The lower ball bearing of an upright vacuum pump sits in a steel holder that floats on rubber. Design the ring that closes this seat from below.
- Datum: a shoulder in the aluminium body, facing down, 36.8 to 40.4 mm in diameter. An M40 x 1 thread runs from 2 to 7 mm below it, then a 42 mm bore.
- Holder: its end face, 31 mm across, rests 0.1 mm above the datum and must meet metal there in a knock. It can move 0.15 mm sideways.
- An O-ring, 31 x 2 mm, lies round the holder's end, under a step 1.6 mm above the datum. It must be squeezed to that height.
- Three 1.8 mm oil drains on a 26.8 mm circle in the holder must stay open.
- An oil cup starts 8 mm below the datum.
- Steady thrust: 45 N downward, besides the rotor's weight.
- Removed with hand tools at each bearing change.
- 2,000 a year.

Three things depend on where this ring stops: the rubber's squeeze, the holder's 0.1 mm of play and the tightness of the thread. One flat top face serves all three. It screws up against the shoulder, so the ring's length does not affect the play.

The 29 mm bore is a compromise. The drains reach 13.4 + 0.9 + 0.15 = 14.45 mm from the axis when the holder has shifted, just inside the bore's 14.5 mm. A land 1 mm wide is left to stop the holder.

The ring is turned from 304 stainless, which is harder than aluminium where the holder strikes and the spanner grips, and does not rust. Five millimetres of thread engage, with about π x 39 x 5 / 2 = 306 mm² in shear. A knock of a hundred times the steady thrust, 4.5 kN, gives 15 MPa.

At 7 mm long it stays 1 mm clear of the oil cup. Two blind 2.5 mm holes, 34 mm apart, take a pin spanner from below.

The part in CadQuery (millimetres):

```python
"""Retainer ring, up from its underside at z = 0; its top face, at z = 7, meets the datum shoulder."""

from math import radians, tan
import cadquery as cq

SPANNER_DEPTH = 2.5
RETAINER_THREAD = (40, 1)
RETAINER_H = 7
RETAINER_BORE = 29
PIN_D = 2.5
PIN_R = 17

thread = RETAINER_THREAD[0]
ring = (
    cq.Workplane("XY")
    .circle(thread / 2)
    .circle(RETAINER_BORE / 2)
    .extrude(RETAINER_H)
    .faces(">Z")
    .edges(cq.selectors.RadiusNthSelector(-1))
    .chamfer(0.7)
)

# Blind spanner hole up from z = 0, with a 118 degree drill point
hole = (
    cq.Workplane("XZ")
    .polyline([
        (0, 0),
        (PIN_D / 2, 0),
        (PIN_D / 2, SPANNER_DEPTH),
        (0, SPANNER_DEPTH + PIN_D / 2 * tan(radians(90 - 118 / 2))),
    ])
    .close()
    .revolve(360, (0, 0, 0), (0, 1, 0))
)
for y in (-PIN_R, PIN_R):
    ring = ring.cut(hole.translate((0, y, 0)))

result = ring
```
